- Frame and track of a small ball screw axis; 1,500 a year. Sizes in mm: x from its motor end, y from the centre, z from the underside.
- Stands on a flat ledge 45 wide; M5 screws come from below in one row at 50 pitch.
- Carriage liners of radius 4 run along y ±15.5, z 19. Sprung wedges press up and outward at 45 degrees under the same tracks. Carriage parts pass at z 11.9, out to y ±14.4.
- Motor plate on the x 0 end: tongue 22.92 wide, standing at z 11.3; M4 screws at y ±10.5, z 7.2.
- End block on the other end, x 338: same tongue; M4 screws at y ±15, z 19. It is pushed away from the base by up to 1,460 N at z 28.8.
- Bearing block, x 35 to 47, foot 22.92 wide at z 7.8: two M5 screws from below, y ±7, x 42.5. It is pushed toward the motor by 1,460 N at z 28.8.
- Limit switches clamp anywhere along both sides on M3 square nuts.
- Greased plastic slides on it at 150 mm/s.

Tracks, floor and switch slots run the full length, so one extruded 6063-T6 section, 40 wide, gives them all. Tracks and floor are then milled true, and hard anodising gives the plastic a hard surface.

Each track is an 8 mm bead with an upright inner flank and a 45 degree face below it for the wedges. The flanks are 23 apart, so they also centre the tongues with 0.04 a side. The floor is 11.3 thick: the carriage passes 0.6 above it, and the seven M5 threads get its full depth.

The bearing block stands in a pocket 3.5 deep. Its wall takes the thrust over about 15 x 3.5 mm, or 28 MPa, so the screws needn't resist sliding. The corner reliefs run lengthwise and leave the flanks whole. Screw heads are sunk 5.3 to stay clear of the ledge. The side slots are 6.4 high inside with a 3.4 mouth, which holds an M3 square nut.

The model, in CadQuery:

```python
"""Base."""

from math import radians, sqrt, tan
import cadquery as cq

STROKE, OVERTRAVEL = 200, 5
CARRIAGE_L = 78
NEAR_STOP = 53
FAR_STOP = NEAR_STOP + CARRIAGE_L + STROKE + OVERTRAVEL
M3, M4, M5 = 3, 4, 5
PITCH = {M3: 0.5, M4: 0.7, M5: 0.8}
RUN_OUT = 1.3  # a tap drill goes so far past the thread
M5_CLEAR = 5.5
M5_COUNTERBORE = 9.5
PLATE_FOOT = 6
SADDLE_GAP = 0.1
FIXED_T, END_T, END_FOOT = 12, 15, 7
FIXED_X = NEAR_STOP - FIXED_T
END_TAP = 10
PLATE_SCREWS, END_SCREWS = (10.5, 7.2), (15, 19)  # y, z; the end block's go into the rails, close under the thrust
POCKET_Z, POCKET_RELIEF = 7.8, 4  # the bearing block stands in a pocket, whose wall takes the thrust
BLOCK_SCREW_X = 7.5
BLOCK_SCREW_Y = 7
BLOCK_SCREW_Z = 5.3
BASE_W, BASE_CORNER, FLOOR_Z = 40, 1.2, 11.3
BASE_L = FAR_STOP + END_T - END_FOOT - PLATE_FOOT
RAIL_D, RAIL_Y, RAIL_Z = 8, 15.5, 19
BETWEEN_RAILS = 2 * RAIL_Y - RAIL_D
CHANNEL_W, CHANNEL_CORNER, DOVETAIL_Z = 31, 2, 13  # a 45 degree face under each rail takes the wedges
DOVETAIL = RAIL_Y + RAIL_Z - RAIL_D / sqrt(2)  # y + z on that face, which is tangent to the rail
SLOT_Z, SLOT_MOUTH = 5.9, 3.4
SLOT_Y, SLOT_W, SLOT_H, SLOT_CORNER = 17.4, 2.7, 6.4, 1.25  # for M3 square nuts DIN 562
SCRIBE_PITCH = 10
MOUNT_FIRST, MOUNT_PITCH, MOUNT_COUNT = 16.5, 50, 7  # the machine's screws end below the floor: the carriage passes close over it
MOUNT_XS = [MOUNT_FIRST + i * MOUNT_PITCH for i in range(MOUNT_COUNT)]
POCKET_X, POCKET_L = FIXED_X - PLATE_FOOT, FIXED_T + SADDLE_GAP
SIDES = (-1, 1)


def pair(y, z):
    return [(side * y, z) for side in SIDES]


def tapped(body, x, points, size, depth, inward):
    """Tapped holes in the end face at x; inward is the sign of their direction along X."""
    return (
        body.copyWorkplane(cq.Workplane("YZ", origin=(x, 0, 0)))
        .pushPoints(points)
        .circle(size / 2)
        .cutBlind(inward * depth)
        .pushPoints(points)
        .circle((size - PITCH[size]) / 2)
        .cutBlind(inward * (depth + RUN_OUT))
    )


def side_slots():
    slots = (
        cq.Workplane("YZ")
        .pushPoints(pair(SLOT_Y, SLOT_Z))
        .rect(SLOT_W, SLOT_H)
        .extrude(BASE_L)
        .edges("|X")
        .fillet(SLOT_CORNER)
    )
    mouths = (
        cq.Workplane("YZ")
        .pushPoints(pair(BASE_W / 2, SLOT_Z))
        .rect(BASE_W - 2 * SLOT_Y, SLOT_MOUTH)
        .extrude(BASE_L)
    )
    return slots.union(mouths)


# Half the section. The rail is round on top; on the inside an upright flank, then the 45 degree face.
r = RAIL_D / 2
knee = RAIL_Z - r * tan(radians(45 / 2))
corner_y, corner_z = CHANNEL_W / 2 - CHANNEL_CORNER, FLOOR_Z + CHANNEL_CORNER
base = (
    cq.Workplane("YZ")
    .moveTo(0, 0)
    .lineTo(BASE_W / 2, 0)
    .lineTo(BASE_W / 2, RAIL_Z)
    .lineTo(RAIL_Y + r, RAIL_Z)
    .threePointArc((RAIL_Y, RAIL_Z + r), (RAIL_Y - r, RAIL_Z))
    .lineTo(RAIL_Y - r, knee)
    .lineTo(DOVETAIL - DOVETAIL_Z, DOVETAIL_Z)
    .lineTo(corner_y + sqrt(CHANNEL_CORNER**2 - (corner_z - DOVETAIL_Z) ** 2), DOVETAIL_Z)
    .threePointArc(
        (corner_y + CHANNEL_CORNER / sqrt(2), corner_z - CHANNEL_CORNER / sqrt(2)),
        (corner_y, FLOOR_Z),
    )
    .lineTo(0, FLOOR_Z)
    .close()
    .extrude(BASE_L)
    .mirror("XZ", union=True)
)
base = base.edges("|X and <Z").fillet(BASE_CORNER)

base = base.cut(side_slots())
base = (
    base.edges("|X")
    .filter(lambda e: abs(e.Center().y) > BASE_W / 2 - 0.1 and abs(e.Center().z - SLOT_Z) < SLOT_MOUTH)
    .fillet(0.4)
)

# lines along the underside
scribes = cq.Workplane("YZ").rarray(SCRIBE_PITCH, 1, 3, 1).polygon(4, 0.4 * sqrt(2)).extrude(BASE_L)
base = base.cut(scribes)

base = (
    base.copyWorkplane(cq.Workplane("XY", origin=(0, 0, FLOOR_Z)))
    .pushPoints([(x, 0) for x in MOUNT_XS])
    .hole(M5)
)

pocket_plane = cq.Plane(origin=(POCKET_X + POCKET_L / 2, 0, POCKET_Z))
pocket = cq.Workplane(pocket_plane).rect(POCKET_L, BETWEEN_RAILS).extrude(FLOOR_Z - POCKET_Z)
reliefs = (  # corner reliefs
    cq.Workplane(pocket_plane)
    .pushPoints([(0, side * (BETWEEN_RAILS - POCKET_RELIEF) / 2) for side in SIDES])
    .slot2D(POCKET_L + POCKET_RELIEF, POCKET_RELIEF)
    .extrude(FLOOR_Z - POCKET_Z)
)
base = base.cut(pocket.union(reliefs))

base = (
    base.copyWorkplane(cq.Workplane("XY").workplane(invert=True))
    .pushPoints([(POCKET_X + BLOCK_SCREW_X, side * BLOCK_SCREW_Y) for side in SIDES])
    .cboreHole(M5_CLEAR, M5_COUNTERBORE, BLOCK_SCREW_Z)
)

for x, screws, inward in (0, PLATE_SCREWS, 1), (BASE_L, END_SCREWS, -1):
    base = tapped(base, x, pair(*screws), M4, END_TAP, inward)

result = base
```
